Pupils join the layers of a small brick-built drone with this pin, pushing it in by thumb and pulling it out again many times. It passes through two stacked beams, each 7.8 mm thick, whose holes measure 4.85 mm at half depth and 4.92 mm where they meet the counterbores, 6 mm wide and 0.8 mm deep, at both faces; it may not stand out of the outer faces. In flight one pin holds about 2.5 N of pull without play, a crash should draw it out unharmed, and 320,000 are needed a year.

The pin has to spring, slide and recover, so I choose acetal. Its two ends are alike, and it is 15.5 mm long, 0.05 mm short of each outer face.

A 5.8 × 1.5 mm collar sits in the two counterbores at the joint and sets the depth. Each end is slotted 6.6 mm deep and has lips of 5.3 mm, which open behind the 4.92 mm edge and overlap it by 0.19 mm a side. Their backs lean 45°, so a hard pull closes them again. Small ribs of 4.92 mm press in the hole's waist and take out the play.

At this volume it is injection moulded, lying in the parting plane with its slots along the pull. A side core from each end forms the 3.2 mm bore and leaves a 0.8 mm wall. The gate sits on a flat of the collar, 2.45 mm from the axis, so its stub stays clear of the counterbore.

The part in build123d (millimetres):

```python
"""Friction pin."""

import functools
import math
from build123d import *

DRAFT, BRICK_DRAFT = 1, 0.6
UP = (Align.CENTER, Align.CENTER, Align.MIN)
BEAM_H = 7.8
CBORE_H = 0.8
PIN_D, PIN_BORE, PIN_HALF = 4.8, 3.2, 7.75
COLLAR_D, COLLAR_H = 5.8, 1.5
GATE_FLAT = 2.45  # from the axis; the gate lies on this flat of the collar, 0.55 off the counterbore
LIP_D, LIP_W, LIP_LAND, TIP_D = 5.3, 3, 0.05, 4.7
SLOT_W, SLOT_L = 2, 6.6
RIB_D, RIB_W = 4.92, 0.8  # friction ribs
LIP_RISE = (LIP_D - PIN_D) / 2
LIP_Z = BEAM_H - CBORE_H - 0.05  # the lip's back bears on the edge of the counterbore


def lean(height, angle=DRAFT):
    return height * math.tan(math.radians(angle))


def lips(length):
    """The lips at the end of a pin that stands on z = 0. Each is the pin's own round, shifted outward, so that it passes the hole without corners."""
    crest = LIP_Z + LIP_RISE
    with BuildPart() as bead:
        with BuildSketch(Plane.XZ):
            Polygon((0, LIP_Z), (PIN_D / 2 - LIP_RISE, LIP_Z), (PIN_D / 2, crest), (PIN_D / 2, crest + LIP_LAND), (TIP_D / 2 - LIP_RISE, length), (0, length), align=None)
        revolve(axis=Axis.Z)
        Box(PIN_D, LIP_W, length, align=(Align.MIN, Align.CENTER, Align.MIN), mode=Mode.INTERSECT)
    with BuildPart() as pair:
        with PolarLocations(LIP_RISE, 2):
            add(bead.part)
    return pair.part


@functools.cache
def pin_end():
    """A slotted pin from z = 0 up, with a lip and a friction rib on each leg; the bore is left to the piece."""
    beads, crest = lips(PIN_HALF), LIP_Z + LIP_RISE
    with BuildPart() as end:
        with BuildSketch(Plane.XZ):
            Polygon((0, 3), (PIN_D / 2, 3), (RIB_D / 2, 3.5), (RIB_D / 2, LIP_Z - 1), (PIN_D / 2, LIP_Z - 0.5), (0, LIP_Z - 0.5), align=None)
        revolve(axis=Axis.Z)
        Box(2 * PIN_D, RIB_W, 2 * PIN_HALF, mode=Mode.INTERSECT)
        Cylinder(PIN_D / 2, crest, align=UP)
        with Locations((0, 0, crest)):
            Cone(PIN_D / 2, TIP_D / 2 - 0.15, PIN_HALF - crest, align=UP)
        add(beads)
        with BuildSketch(Plane.XZ):
            with Locations((0, PIN_HALF)):
                SlotOverall(2 * SLOT_L, SLOT_W, rotation=90)
        extrude(amount=PIN_D, both=True, mode=Mode.SUBTRACT)
    return end.part


def pin_core(length):
    """The tapered bore of a pin, from its mouth at z = 0 upward."""
    return Solid.make_cone(PIN_BORE / 2, PIN_BORE / 2 - lean(length, BRICK_DRAFT), length)


end, core = pin_end(), pin_core(PIN_HALF)
with BuildPart() as pin:
    add(end)
    mirror(about=Plane.XY)
    Cylinder(COLLAR_D / 2, COLLAR_H)
    with Locations((0, GATE_FLAT, 0)):
        Box(COLLAR_D, COLLAR_D, COLLAR_H, align=(Align.CENTER, Align.MIN, Align.CENTER), mode=Mode.SUBTRACT)
    with Locations(Pos(0, 0, -PIN_HALF), Pos(0, 0, PIN_HALF) * Rot(180, 0, 0)):
        add(core, mode=Mode.SUBTRACT)

result = pin.part
```
